Design the piece that joins a telescope ram to the tail of the boom's middle section. We build 200 a year.

The section is a rectangular steel tube, 130 mm high and 110 wide, with 5 mm walls and 10 mm outer corner radii. It slides inside a base section with 10 mm of room all round. The ram lies on the tube's centre line. Its 60 mm barrel reaches forward into the tube, and its flange, 116 high by 96 wide and 15 thick, stays behind the tail. The flange has four 11 mm holes, 90 apart in height and 70 across.

Extending, the ram pushes the section forward with up to 39 kN; retracting, it pulls with 20 kN. The ram must come out to the rear for new seals.

Both forces enter through the flange, so a plate across the tube's tail is enough. It is laser-cut from 10 mm S355 and welded to the tube.

Its outline repeats the tube's, 130 × 110 mm with 10 mm corners, so nothing stands out into the sliding room. A 61 mm hole lets the barrel through with 0.5 mm all round.

The ram's flange bears on the rear face. When the ram extends, it presses on the plate and the screws carry nothing. The flange's edge lies only 2 mm inside the tube's walls, so the 39 kN has a short way into them and hardly bends the plate.

Retracting loads four M10 screws with 5 kN each. They are tapped straight into the plate, over its full 10 mm, so no nuts are needed inside a closed tube.

CAD program (FreeCAD, mm):

```python
"""Mid end."""

import FreeCAD as App
import Part
from FreeCAD import Vector

MID_H = 130
MID_W = 110
MID_WALL = 5
MID_END_T = 10
MID_RAM_BOLTS = (90, 70)
MID_RAM = (50, 35, 60, 800)


def corners(size, about=(0, 0)):
    return sorted({(about[0] + i * size[0] / 2, about[1] + k * size[1] / 2) for i in (-1, 1) for k in (-1, 1)})


def holes(points, d):
    return [Part.makeCylinder(d / 2, MID_END_T, Vector(x, y, 0)) for x, y in points]


end = Part.makeBox(MID_H, MID_W, MID_END_T, Vector(-MID_H / 2, -MID_W / 2, 0))
end = end.makeFillet(2 * MID_WALL, [e for e in end.Edges if e.BoundBox.ZLength > MID_END_T / 2])
end = end.cut(Part.makeCylinder(MID_RAM[2] / 2 + 0.5, MID_END_T))
for hole in holes(corners(MID_RAM_BOLTS), 10):
    end = end.cut(hole)

result = end
Part.show(result)
```
